Hidden inside a toy robot's right leg, this piece links the knee to a large outer shell that the robot stands on. Measure from the knee's axis and the middle of the thigh's fork, whose walls are 6.4 mm apart at the front and 6.5 at the open back. A fixed 2.5 mm steel pin is the knee; a flat face 3.6 mm ahead of it can stop the shin, which bends back 60 degrees and must hold 6 N mm. The shell turns 180 degrees on a parallel axis, 10 mm ahead and 31 below. It brings an 8 mm journal, from 3.2 mm outward to 2.6 inward, with a bore that narrows from 5.1 to 4.9 mm and opens to 6.8 from 6 mm outward on. Standing puts up to 11 N mm on that joint, which must hold by friction; the shell must not come off. Volume is 100,000 a year.

Both joints need a brake, and the space is only 6.4 mm wide, so the springs are part of the shin itself.

At the knee a 1.2 mm slit divides the 6 mm block into two cheeks. Each carries a small pad that stands 0.15 mm into the fork's wall when the leg is straight, and 0.18 mm when it is bent, as the fork widens toward the back. At an estimated 8 N and 3.3 mm from the axis, they hold at least 2 x 8 x 0.35 x 3.3 = 18 N mm against 6. The pin's hole is 2.7 mm, so the pin only guides. The block's front and a toe above the knee meet the flat face at either end of the bend.

At the shell a slit ring, 11.2 mm across, grips the journal with a bore 0.2 mm too small. It is bearing and brake in one. A split peg, 9.2 mm long up to its barbs and 11.6 in all, passes through the journal and catches behind its bore. It stands on a tongue of its own and only keeps the shell on.

The ABS mould opens sideways, along both axes; one slide forms the knee's slit. A pocket from the outer side leaves a 1.5 mm wall.

CAD program (FreeCAD, mm):

```python
"""Right shin, drawn for the left leg and mirrored at the end.

The robot's frame: x to its left from the centre line, y to its back, z up. The knee's axis lies at y = 3, z = 93.5,
and the middle of the right thigh's fork at x = -12.1. The robot folds into a car, and the shell's pivot is given
in the car's frame: x from nose to tail, z up from the road.
"""

import math
import FreeCAD as App
import Part
from FreeCAD import Vector


def rect(across, up):
    """The outline between two values of each coordinate."""
    return [(across[0], up[0]), (across[1], up[0]), (across[1], up[1]), (across[0], up[1])]


WALL = 1.5
DRAFT = 1
SLIGHT = 0.6
GAP, PLAY = 0.2, 0.1  # between panels and beside running faces; round a spigot or journal
LEAD_IN = 0.3  # chamfer of pins and bores
CLEAR = 60  # a cut that goes right through
AXLE_PEG = (4.6, 0, 0.5, 3.6, 1.6)
BARB_LENGTH, BARB_LAND, BARB_RAMP = 2.4, 0.6, 1.1
WINDOW_RIM = 0.5  # round a barb, of the windows through which the mould reaches under it
KNEE_PIN = (2.5, 10)
CAR_Y, CAR_Z = -22.5, 37.5  # where the road and the car's x = 0 lie in the robot's frame, once it is folded
KNEE_Y, KNEE_Z = 3, 93.5
SHELL_PIVOT = (25, 15.5)  # x and z in the car
SHIN_IN, SHIN_OUT = 9.1, 15.1  # faces of the shin, from the centre line
KNEE_FLOOR = -0.6
KNEE_BEND = 60
SHIN_TOE = (0, 3.3)  # z, above the knee, of the face that meets the thigh when it is bent
CHEEK_SLIT = (1.2, 89.5)  # two cheeks spring against the walls of the knee: width and z of the slit's foot
CHEEK_PAD = (3.3, 80, 1.4, 0.19)  # on which each bears: radius and angle about the knee, diameter, preload
SHIN = [(-0.5, 93.5), (-0.6, 82.4), (-9.2, 67.2), (-1.9, 63.3), (4.4, 61.5), (6.5, 80), (6.5, 96)]
SHIN_POCKET = [(1, 87), (0.9, 82), (-6.2, 69.4), (-2.6, 67.4), (-0.7, 64.6), (3.1, 63.5), (5, 80.2), (5, 87)]
JOURNAL_D, PIVOT_LAND = 8, 2.8  # the leg shell's journal, and how far its bore goes on past the journal's shoulder
SHIN_EYE = (11.2, 0.2, 1.2)  # the slit ring that grips the journal: outer diameter, how much smaller its bore is, slit
SHIN_TONGUE = (60, 9, 2.5)  # carries the peg that keeps the shell on: its angle about the pivot, length, thickness


def span(width, middle=0):
    return middle - width / 2, middle + width / 2


def polar(centre, radius, angle):
    return centre[0] + radius * math.cos(math.radians(angle)), centre[1] + radius * math.sin(math.radians(angle))


def at(axis, point, height):
    """A point across an axis, at a height along it."""
    a, b = point
    return {"x": Vector(height, a, b), "y": Vector(a, height, b), "z": Vector(a, b, height)}[axis]


def narrowing(start, end, slope):
    return abs(end - start) * math.tan(math.radians(slope))


def inset(corners, distance):
    """An anticlockwise outline with each side moved inwards."""
    points = [Vector(a, b, 0) for a, b in corners]
    normals = [Vector(a.y - b.y, b.x - a.x, 0).normalize() for a, b in zip(points, points[1:] + points[:1])]
    mitres = [(a + b) * (distance / (1 + a.dot(b))) for a, b in zip([normals[-1], *normals], normals)]
    return [(p.x + m.x, p.y + m.y) for p, m in zip(points, mitres)]


def disc(axis, centre, diameter, start, end, slope):
    """A cone across an axis, from start to end and narrowing by slope on the way."""
    radius = diameter / 2
    return Part.makeCone(radius, radius - narrowing(start, end, slope), abs(end - start),
                         at(axis, centre, start), at(axis, (0, 0), end - start))


def strip(start, end, width):
    """The outline of a band along a straight line."""
    length = math.dist(start, end)
    a, b = (start[1] - end[1]) * width / 2 / length, (end[0] - start[0]) * width / 2 / length
    return [(start[0] - a, start[1] - b), (end[0] - a, end[1] - b), (end[0] + a, end[1] + b), (start[0] + a, start[1] + b)]


def belt(axis, height, *circles):
    """A wire round two circles, each a centre and a radius."""
    (a, ra), (b, rb) = circles
    way, spread = math.degrees(math.atan2(b[1] - a[1], b[0] - a[0])), math.degrees(math.acos((ra - rb) / math.dist(a, b)))
    first = [at(axis, polar(a, ra, angle), height) for angle in (way + spread, way + 180, way - spread)]
    second = [at(axis, polar(b, rb, angle), height) for angle in (way - spread, way, way + spread)]
    return Part.Wire([
        Part.Arc(*first).toShape(),
        Part.LineSegment(first[2], second[0]).toShape(),
        Part.Arc(*second).toShape(),
        Part.LineSegment(second[2], first[0]).toShape(),
    ])


def prism(axis, corners, start, end, slope=DRAFT):
    """An outline across an axis, drawn out from start to end and narrowing by slope on the way."""
    wires = []
    for outline, height in ((corners, start), (inset(corners, narrowing(start, end, slope)), end)):
        points = [at(axis, corner, height) for corner in outline]
        wires.append(Part.makePolygon([*points, points[0]]))
    return Part.makeLoft(wires, True, True)


def split_peg(plane, length, peg):
    """A snap peg that stands on plane, slit along the plane's x, with a barb on each half."""
    diameter, spread, barb, width, slit = peg
    r, land, tip = diameter / 2, length + BARB_LAND, length + BARB_LENGTH
    half = Part.makeCylinder(r, length, Vector(0, spread, 0)).multiFuse([
        Part.makeCylinder(r, BARB_LAND, Vector(0, barb, length)),
        Part.makeCone(r, r - BARB_RAMP, tip - land, Vector(0, barb, land)),
    ])
    half = half.common(prism("z", rect(span(width), (slit / 2, CLEAR)), tip, 0, -SLIGHT)).removeSplitter()
    body = half.fuse(half.mirror(Vector(0, 0, 0), Vector(0, 1, 0)))
    return body.transformed(plane.toMatrix())


def barb_windows(plane, start, length, peg):
    """The room of the two steel pins that form a split peg's shank, with draft, and the undersides of its barbs."""
    diameter, spread, barb, width, _ = peg
    pins = disc("z", (0, 0), diameter + 2 * (barb + WINDOW_RIM), length, start, -SLIGHT)
    pins = pins.common(prism("z", rect(span(width + 2 * PLAY), span(CLEAR)), length, start, -SLIGHT))
    for centre in {spread, -spread}:
        pins = pins.cut(disc("z", (0, centre), diameter, length, start, SLIGHT))
    return pins.transformed(plane.toMatrix())


SHIN_PIVOT = (SHELL_PIVOT[1] + CAR_Y, SHELL_PIVOT[0] + CAR_Z)
SHIN_MIDDLE, SHIN_PEG_LENGTH = (SHIN_IN + SHIN_OUT) / 2, SHIN_OUT + GAP + PIVOT_LAND + GAP - SHIN_IN


def shin_peg_plane():
    """Where the peg that keeps the leg shell on stands, on its tongue."""
    turn = App.Rotation(Vector(1, 0, 0), SHIN_TONGUE[0]) * App.Rotation(Vector(1, 1, 1), 120)
    return App.Placement(Vector(SHIN_IN, *SHIN_PIVOT), turn)


def cheek_slit():
    """The room between the shin's two cheeks, round at its foot."""
    (width, foot), top = CHEEK_SLIT, KNEE_Z + 20
    wire = belt("y", -CLEAR / 2, ((SHIN_MIDDLE, foot + width / 2), width / 2), ((SHIN_MIDDLE, top), width / 2 + 0.25))
    return Part.Face(wire).extrude(Vector(0, CLEAR, 0))


def shin_eye_bore():
    """It has the draft of the journal that it grips."""
    return disc("x", SHIN_PIVOT, JOURNAL_D - SHIN_EYE[1], SHIN_OUT + GAP, SHIN_IN, SLIGHT)


def shin_tongue():
    angle, length, thickness = SHIN_TONGUE
    wires = []
    for x in (SHIN_IN, SHIN_IN - thickness):
        less = narrowing(SHIN_IN, x, DRAFT)
        wires.append(belt("x", x, (SHIN_PIVOT, AXLE_PEG[0] / 2 + LEAD_IN - less),
                          (polar(SHIN_PIVOT, length - 2, angle), AXLE_PEG[0] / 2 - less)))
    return Part.makeLoft(wires, True, True)


def make_left_shin():
    """The link from the knee to the pivot of the leg shell, which hides it."""
    knee, peg, reach = (KNEE_Y, KNEE_Z), shin_peg_plane(), KNEE_FLOOR - KNEE_Y
    toe = [polar(knee, math.hypot(reach, up), math.degrees(math.atan2(up, reach)) - KNEE_BEND) for up in SHIN_TOE[::-1]]
    (eye_d, _, slit), (angle, _, thickness) = SHIN_EYE, SHIN_TONGUE
    # Draft both ways from the mould's parting
    halves = []
    for face in (SHIN_IN, SHIN_OUT):
        link = prism("x", [*SHIN, *toe], SHIN_MIDDLE, face)
        halves.append(link.fuse(disc("x", SHIN_PIVOT, eye_d, SHIN_MIDDLE, face, DRAFT)).removeSplitter())
    shin = halves[0].fuse(halves[1]).removeSplitter()
    shin = shin.cut(prism("x", SHIN_POCKET, SHIN_OUT, SHIN_IN + WALL))

    # The knee's end: a bore for the pin, and two cheeks with a friction pad each
    radius, turn, diameter, preload = CHEEK_PAD
    for face, way in ((SHIN_IN, -1), (SHIN_OUT, 1)):
        shin = shin.fuse(disc("x", polar(knee, radius, turn), diameter + 2 * (GAP + preload),
                              face, face + way * (GAP + preload), 45)).removeSplitter()
    shin = shin.cut(Part.makeCylinder((KNEE_PIN[0] + GAP) / 2, CLEAR, Vector(-CLEAR / 2, *knee), Vector(1, 0, 0)))
    shin = shin.cut(cheek_slit())

    # The shell's end: the slit ring is the bearing and the brake; the peg inside it carries no load
    shin = shin.cut(shin_eye_bore())
    for face in (SHIN_IN, SHIN_OUT):
        shin = shin.cut(prism("x", strip(SHIN_PIVOT, polar(SHIN_PIVOT, -eye_d, angle), slit), SHIN_MIDDLE, face, -SLIGHT))
    shin = shin.fuse(shin_tongue()).removeSplitter()
    shin = shin.fuse(split_peg(peg, SHIN_PEG_LENGTH, AXLE_PEG)).removeSplitter()
    shin = shin.cut(barb_windows(peg, -thickness, SHIN_PEG_LENGTH, AXLE_PEG))
    return shin.removeSplitter()


part = make_left_shin()

result = part.mirror(Vector(0, 0, 0), Vector(1, 0, 0))
Part.show(result)
```
